This part closes the rear of a folding machine's box-shaped bed. Measure x from the machine's middle and heights from the floor. It joins two housings at x = ±1770, a deck whose underside is at 790 and a sole lying at 520 to 535. Clamping tips the box, which loads this part upward with up to 56 kN, spread over the middle 3200 mm. Its rear face carries clamps for four pipes at heights 740, 693, 646 and 599, with M6 screws 13 above and below. They stand at x = ±1300 and ±640, and 34 nearer the middle for the second and fourth pipe. M4 screws hold a junction block (x = 304 and 492, height 536), conduit clips (x = 1460 and 1570, height 581) and fourteen cable clips along height 520. Struts bear on it at x = ±1100, height 537. Sixty a year, for dusty workshops.

The part is a long, flat shear wall that is welded on all sides, so I flame-cut it from S355 plate, 3540 mm long and 20 mm thick. It reaches from the deck's underside down to 510, which is 280 mm. The 10 mm below the sole leaves a ledge for a fillet weld.

The worst bending moment is 28 kN × (1.77 − 0.8) m = 27 kN m. The plate alone has a section modulus of 20 × 280²/6 = 261,000 mm³, so it sees 104 MPa even without help from deck and sole.

Twenty millimetres also gives the screws enough thread without nuts inside the closed box. The 32 threads M6 go right through; the 18 threads M4 are blind, 9 mm deep. All are tapped after the frame has been welded and annealed, so that the pipe clamps line up.

The model, in CadQuery:

```python
"""Bed wall."""

import cadquery as cq

SIDES = (1, -1)  # right end first
PITCH = {3: 0.5, 4: 0.7, 5: 0.8, 6: 1, 8: 1.25, 10: 1.5, 12: 1.75, 16: 2, 20: 2.5}
CORE = {3: 2.5, 4: 3.3, 5: 4.2, 6: 5, 8: 6.8, 10: 8.5, 12: 10.2, 16: 14, 20: 17.5}  # tap drills
INNER = 1770
DECK_Z = 815
DECK_T = 25
WALL_T = 20
SOLE_Z = 520
PIPE_END = 1370
PIPE_ZS = [740 - 47 * k for k in range(4)]
PIPE_CLAMPS = [(s * (x - 34 * (k % 2)), z) for x in (PIPE_END - 70, 640) for s in SIDES for k, z in enumerate(PIPE_ZS)]
CLAMP_HOLES = (-13, 13)
PAIR_CLIP_XS, TRUNK_CLIP_XS, SERVO_CLIP_XS = [130 - 295 * k for k in range(7)], [1640 - 310 * k for k in range(4)], (1600, 1420, 1240)
CONDUIT_CLIPS = [(x, 581) for x in (1570, 1460)]
JUNCTION_X = 398
JUNCTION_Z = 536
JUNCTION_HOLES = (-94, 94)


def drill(body, d, places, depth):
    return body.pushPoints(places).circle(d / 2).cutBlind(depth)


def tap(body, d, places, depth):
    """A blind thread, drilled three pitches deeper."""
    body = drill(body, d, places, depth)
    return drill(body, CORE[d], places, depth + round(3 * PITCH[d]))


bottom, top = SOLE_Z - 10, DECK_Z - DECK_T
wall = cq.Workplane("XZ").moveTo(0, (bottom + top) / 2).rect(2 * INNER, top - bottom).extrude(WALL_T)
wall = drill(wall, 6, [(x, z + dz) for x, z in PIPE_CLAMPS for dz in CLAMP_HOLES], WALL_T)
wall = tap(wall, 4, [(x, SOLE_Z) for x in (*PAIR_CLIP_XS, *TRUNK_CLIP_XS, *SERVO_CLIP_XS)], 9)
wall = tap(wall, 4, [(JUNCTION_X + x, JUNCTION_Z) for x in JUNCTION_HOLES] + CONDUIT_CLIPS, 9)

result = wall
```
